- Two of these stand side by side and pass a vehicle's whole lifting load from a central lift plate to two cross beams.
- Datum: midway between the beams, at the height of their undersides.
- Beams: aluminium, 45 mm high, facing each other at 145 mm fore and aft.
- Lift plate: stainless, 15 mm thick, between the two pieces. Its two holes for M16 are 60 mm fore and aft, 79 mm above the datum.
- Room: floats fill the space beyond 140 mm fore and aft, from 48 mm above the datum upward.
- Load: 15.7 kN upward on the pair, snatch included, so 7.85 kN on each.
- Sea water; the lift plate must come off.
- 12 a year.

Each piece is a short, deep beam: pushed up at two bolts, held at two ends. Plate on edge suits that, so it is laser-cut from 12 mm 6061-T6 and welded to the beams.

It is 289.8 mm long, which leaves 0.1 mm at each beam for fitting. The bending moment at a bolt is 3.93 kN × 85 mm = 334 N m. With 130 mm of depth there, less the hole, the stress is about 12 MPa. The ends bear on the beams' full 45 mm height.

Above the beams the sides step in and slope to 100 mm from the middle, clear of the floats. The top is 114 mm above the datum. That leaves 26 mm of metal over each 17.5 mm bolt hole, and tear-out shear is only 6 MPa. The two top corners have a 15 mm radius.

The part in build123d (millimetres):

```python
"""Lift spine. x runs fore and aft from the middle, y up; the beams' undersides, the brief's datum, lie at y = 676."""

from build123d import *

CLEAR = {3: 3.4, 4: 4.5, 5: 5.5, 6: 6.6, 8: 9, 10: 11, 12: 13.5, 16: 17.5}
PIPE = 48.3
LOOP_H = 676
LOW = PIPE / 2
TOP = LOW + LOOP_H
BEAM_Y = 165
BEAM = (45, 40)  # solid, as the whole vehicle hangs from the two beams
SPINE_T = 12
SPINE_Z = (660, 790)
LIFT_BOLTS, LIFT_BOLT_Z = (-60, 60), 755
SLAB_Z = TOP + PIPE / 2


def outline(points, plane=Plane.XY):
    """A polygon; a third number chamfers that corner, or rounds it if it is negative."""
    with BuildSketch(plane) as sketch:
        with BuildLine():
            Polyline([p[:2] for p in points], close=True)
        make_face()
        for p in points:
            if len(p) > 2:
                corner = sketch.vertices().sort_by_distance((*p[:2], 0))[0]
                chamfer(corner, p[2]) if p[2] > 0 else fillet(corner, -p[2])
    return sketch.sketch


def holes(d, points):
    with Locations(*points):
        Circle(d / 2, mode=Mode.SUBTRACT)


with BuildPart() as spine:
    with BuildSketch():
        end = BEAM_Y - BEAM[1] / 2 - 0.1
        half = [(end, SPINE_Z[0], -5), (end, SLAB_Z - 2), (end - 10, SLAB_Z - 2), (100, SPINE_Z[1], -15)]
        add(outline(half + [(-y, *rest) for y, *rest in reversed(half)]))
        holes(CLEAR[16], [(y, LIFT_BOLT_Z) for y in LIFT_BOLTS])
    extrude(amount=SPINE_T)

result = spine.part
```
